Hanging from a centrifuge's lid, this part gives the lock's hook something to hold. Datum is the upper face of the 2 mm lid plate, on which it sits over two M4 studs 14 mm apart; it passes down through a 29 x 7 mm slot in that plate, centred 15 mm from the studs' line, and a 34 x 7 mm rubber mouth in the deck. A hook 5 mm thick swings in square to it, with a nose 13 mm high whose underside stands 31 mm below the datum. The lower end works a switch 38 mm below the datum. Someone pulling at the locked lid can load it with 690 N upward. It is in the user's reach and meets spills and ethanol. Yearly need is 2,000.

Bare metal that rubs on a hook and gets wiped should not depend on plating, so this is 3 mm stainless 304, laser-cut and bent once. The foot lies on the lid plate, with two 4.5 mm holes for the studs, and the 28 mm wide leg hangs through the slot.

A window of 16 x 16 mm takes the hook. It gives the 13 mm nose 3 mm of height to spare and leaves room beside the hook's 5 mm thickness. The window's lower edge lies 31 mm below the datum, where the hook bears. Below it a web 7 mm high ends at the 38 mm that the switch needs.

Taken as a beam built in at both ends, the web sees 690 x 16 / 8 / 24.5 = 56 MPa, about a quarter of the steel's yield. The window's corners have a 3 mm radius, and the tip's are rounded to find the rubber mouth.

The model, in FreeCAD:

```python
"""Strike, drawn upside down: z runs downward from the foot's upper face, and the datum, the lid plate's upper face, is at z = 3."""

import math

import FreeCAD as App
import Part
from FreeCAD import Vector

SHEET = 2
LID_UNDER = 281
LID_SEAM = LID_UNDER + SHEET
HOOK_Z = 215
HOOK_REACH = 37
STRIKE_Z = 245
STRIKE_T, STRIKE_W, STRIKE_STUDS = 3, 28, [(-7, 18), (7, 18)]


def outline(*corners):
    """A face through corners (x, y) or (x, y, radius)."""
    points = [Vector(c[0], c[1], 0) for c in corners]
    edges = []
    start = end = None
    first = None
    for i, corner in enumerate(corners):
        p = points[i]
        arc = None
        enter = leave = p
        if len(corner) == 3:
            radius = corner[2]
            a = (points[i - 1] - p).normalize()
            b = (points[(i + 1) % len(points)] - p).normalize()
            half = a.getAngle(b) / 2
            enter = p + a * (radius / math.tan(half))
            leave = p + b * (radius / math.tan(half))
            middle = p + (a + b).normalize() * (radius / math.sin(half) - radius)
            arc = Part.Arc(enter, middle, leave).toShape()
        if first is None:
            first = enter
        else:
            edges.append(Part.LineSegment(end, enter).toShape())
        if arc:
            edges.append(arc)
        end = leave
    edges.append(Part.LineSegment(end, first).toShape())
    return Part.Face(Part.Wire(edges))


def angle(t, bend, wide, foot, reach, corner, studs, d):
    """A bent tab: its foot lies on z = 0 and its leg stands at y = 0."""
    face = outline((0, 0, bend + t), (foot, 0), (foot, t), (t, t, bend), (t, reach), (0, reach))
    # profile x runs along y, profile y along z
    face.Placement = App.Placement(Vector(-wide / 2, 0, 0), App.Rotation(Vector(1, 1, 1), 120))
    tab = face.extrude(Vector(wide, 0, 0))
    top_corners = [
        e for e in tab.Edges
        if abs(e.CenterOfMass.z - reach) < 1e-4 and abs(abs(e.CenterOfMass.x) - wide / 2) < 1e-4
    ]
    tab = tab.makeFillet(corner, top_corners)
    return tab.cut([Part.makeCylinder(d / 2, t, Vector(x, y, 0)) for x, y in studs])


top = LID_SEAM + STRIKE_T
strike = angle(STRIKE_T, 3, STRIKE_W, 26, top - STRIKE_Z, 3, STRIKE_STUDS, 4.5)

window = outline((-8, -8, 3), (8, -8, 3), (8, 8, 3), (-8, 8, 3))
window.Placement = App.Placement(
    Vector(0, 0, top - HOOK_Z - HOOK_REACH - 8), App.Rotation(Vector(1, 0, 0), 90)
)
strike = strike.cut(window.extrude(Vector(0, STRIKE_T, 0)))

result = strike
Part.show(result)
```
